A toy quadcopter of 161 g with its camera lands on two equal skids, one along each side, so 120,000 are needed a year. From the body's centre, heights from its seam, each skid meets two shallow pockets under the belly, centred 31.5 mm out and 30 mm fore and aft. They are 8.6 x 19.6 mm and 1.5 mm deep, with their mouths at z -23.3. In each pocket's roof, 31.5 mm out and 34 mm fore or aft, is a hole 3.7 mm across and 5.3 mm deep, and at 32.2 and 23.2 mm a pilot for a 1.7 x 6 mm screw from below.

The floor is at z -85. The space within 25 mm of the centre line stays free for the camera. The worst landing is a 1 m fall on one skid, 1.6 J, and the user must be able to change the skid.

A skid has to give way and spring back, so I take polypropylene, which stands repeated bending without cracking. One moulded loop joins both pockets and the ground bar.

The legs splay until the bar runs about 64 mm from the centre line, since a wide track keeps a sideways landing from tipping the craft over. The bar is a channel 7 mm wide and 6.3 mm deep, open toward the craft's middle. That keeps the walls at 0.8 mm, so it cools fast and weighs little, and the core draws straight out sideways. A lengthwise rib and six cross ribs stop the channel from spreading.

Bending is greatest at the roots, so the wall grows to 1.5 mm up each leg, with gussets at the corners. A 3.5 mm peg at each root takes most of the side load, which eases the small screw. The screw's main task is to hold the root up in its pocket.

The model, in build123d:

```python
"""Skid."""

import math
from functools import cache
from build123d import *

def tan(degrees):
    return math.tan(math.radians(degrees))


WALL = 0.9  # the body's wall round each pocket; SOCKET_SIZE is measured outside it
DRAFT = 0.75
CLEARANCE_D = 1.9
SKID_PATH = [(29, -22.5), (29.1, -25.5), (29.7, -28.6), (32.3, -35.2), (37.9, -45.5), (44.4, -55.5), (49.4, -64), (50.2, -71.1), (46.1, -78.4), (36.7, -81.5), (19.5, -78), (0, -75.3)]
SKID_SPLAY = [(27.6, -15), (27.6, -21), (27.9, -25), (29.8, -31), (34.5, -38), (42, -46), (49.5, -54), (55, -62), (58.3, -70), (60.2, -78), (61, -86), (61.2, -92)]
SKID_WIDTH, SKID_DEPTH, SKID_WALL, SKID_RIB = 7, 6.3, 0.8, 0.8
SKID_ROOT_WALL, SKID_LEG = 1.5, 0.28  # the wall grows up each leg, over that share of the loop
SKID_SECTIONS, SKID_CROSS_RIBS, SKID_RIB_LEAN = 48, (0.12, 0.26, 0.44), 2.5
SOCKET_AT = (31.5, 30)
SOCKET_SIZE = (10.4, 21.4)
SOCKET_RADIUS = 3
SOCKET_Z = -23.3
ROOT_PLATE = 1.5
ROOT_PLAY = 0.15
ROOT_Z = SOCKET_Z + ROOT_PLATE
PEG_Y, PEG_D, PEG_HEIGHT, SKID_SCREW_AT = 34, 3.5, 5, (32.2, 23.2)
GUSSETS = [[(26, -22.8), (21.2, -22.8), (24.9, -25.6), (26.9, -30)], [(32, -22.8), (37.6, -22.8), (34.3, -25), (32.8, -28.8)]]  # corner, then the arc
GUSSET_X, GUSSET_THICK, GUSSET_LEAN = 28.1, 1.4, 11
UP = (Align.CENTER, Align.CENTER, Align.MIN)


def post(d, root, tip, *places, draft=DRAFT):
    """Round posts or core pins, d across at height root and narrowing toward height tip."""
    with BuildPart() as posts:
        with BuildSketch(Plane.XY.offset(root)):
            with Locations(*places or [(0, 0)]):
                Circle(d / 2)
        extrude(amount=tip - root, taper=draft)
    return posts.part


def rib(size, root, tip, *places, radius=0, draft=DRAFT):
    """Ribs, pads or pockets of that size in plan at height root, narrowing toward height tip."""
    with BuildPart() as ribs:
        with BuildSketch(Plane.XY.offset(root)):
            with Locations(*places or [(0, 0)]):
                RectangleRounded(*size, radius) if radius else Rectangle(*size)
        extrude(amount=tip - root, taper=draft)
    return ribs.part


@cache
def splay():
    edge = Edge.make_spline([(x, 0, z) for x, z in SKID_SPLAY])
    return [edge @ (k / 200) for k in range(201)]


def splay_at(z):
    """x of the skid's open face at that height, and how much the slope there widens the bar along X."""
    a, b = next(pair for pair in zip(splay(), splay()[1:]) if pair[1].Z <= z)
    slope = (b.X - a.X) / (b.Z - a.Z)
    return a.X + slope * (z - a.Z), math.hypot(1, slope)


@cache
def skid_path():
    return Edge.make_spline([(0, y, z) for y, z in SKID_PATH + [(-y, z) for y, z in SKID_PATH[-2::-1]]])


def skid_section(share, curves, lean=0):
    """A section of the bar at that share of the loop. curves: lists of (across the bar, out from the open face), joined by lines."""
    middle, way = skid_path() @ share, skid_path() % share
    across, (x, widen) = Vector(0, -way.Z, way.Y), splay_at(middle.Z)
    shear = (splay_at(middle.Z + across.Z)[0] - splay_at(middle.Z - across.Z)[0]) / 2
    curves = [[middle + across * u + way * h * tan(lean) + Vector(x + shear * u + h * widen, 0, 0) for u, h in curve] for curve in curves]
    edges = []
    for curve, following in zip(curves, curves[1:] + curves[:1]):
        edges += [Edge.make_spline(curve, parameters=list(range(len(curve)))), Edge.make_line(curve[-1], following[0])]
    return Face(Wire(edges))


def quarter_arch(width, height):
    return [(u * width / 2, h * height) for u, h in ((1, 0), (0.985, 0.25), (0.94, 0.5), (0.78, 0.76), (0.45, 0.93))]


def arch(width, height):
    return [*quarter_arch(width, height), (0, height), *mirrored(quarter_arch(width, height))]


def mirrored(curve):
    return [(-u, h) for u, h in curve[::-1]]


def skid_channel(share):
    """The open, ribbed section at that share of the loop."""
    wall = SKID_WALL + (SKID_ROOT_WALL - SKID_WALL) * math.cos(math.pi / 2 * min(share / SKID_LEG, 1)) ** 2
    rib_side = [(SKID_RIB / 2 + 0.09, SKID_DEPTH - wall), (SKID_RIB / 2, 0.8)]
    groove = [*quarter_arch(SKID_WIDTH - 2 * wall, SKID_DEPTH - wall), rib_side[0]]
    return skid_section(share, [arch(SKID_WIDTH, SKID_DEPTH), mirrored(groove)[::-1], [mirrored(rib_side)[0], rib_side[1]], groove[::-1]])


def skid_screw_holes(top):
    x, y = SKID_SCREW_AT
    return post(CLEARANCE_D, SOCKET_Z - 0.05, top, (x, y), (x, -y), draft=0)


with BuildPart() as gussets:
    with BuildSketch(Plane.YZ.offset(GUSSET_X)):
        for corner, *curve in GUSSETS:
            with BuildLine():
                ThreePointArc(*curve)
                Polyline(curve[-1], corner, curve[0])
            make_face()
    extrude(amount=GUSSET_THICK, dir=(1, 0, 0))
with BuildPart() as roots:
    add(rib([size - 2 * (WALL + ROOT_PLAY) for size in SOCKET_SIZE], SOCKET_Z - 1, ROOT_Z, SOCKET_AT, (SOCKET_AT[0], -SOCKET_AT[1]), radius=SOCKET_RADIUS - WALL - ROOT_PLAY, draft=0))
    split(bisect_by=Plane((SKID_SCREW_AT[0], 0, SOCKET_Z), z_dir=(-tan(DRAFT), 0, 1)))
    with Locations(Pos(SOCKET_AT[0], PEG_Y, ROOT_Z), Pos(SOCKET_AT[0], -PEG_Y, ROOT_Z)):
        Cone(PEG_D / 2, PEG_D / 2 - 0.06, PEG_HEIGHT - 0.5, align=UP)
        with Locations((0, 0, PEG_HEIGHT - 0.5)):
            Cone(PEG_D / 2 - 0.06, PEG_D / 2 - 0.4, 0.5, align=UP)
with BuildPart() as skid:
    loft([skid_channel(k / SKID_SECTIONS) for k in range(SKID_SECTIONS // 2 + 1)])
    cross_rib, step = [[(u, h + 0.4) for u, h in arch(SKID_WIDTH - SKID_WALL, SKID_DEPTH - 0.8)]], SKID_RIB / 2 / skid_path().length
    for share in SKID_CROSS_RIBS:
        loft([skid_section(share + side * step, cross_rib, side * SKID_RIB_LEAN) for side in (-1, 1)])
    add(gussets.part.rotate(Axis((GUSSET_X, 0, GUSSETS[0][0][1]), (0, 1, 0)), -GUSSET_LEAN))
    mirror(about=Plane.XZ)
    add(roots.part)
    add(skid_screw_holes(ROOT_Z), mode=Mode.SUBTRACT)

result = skid.part
```
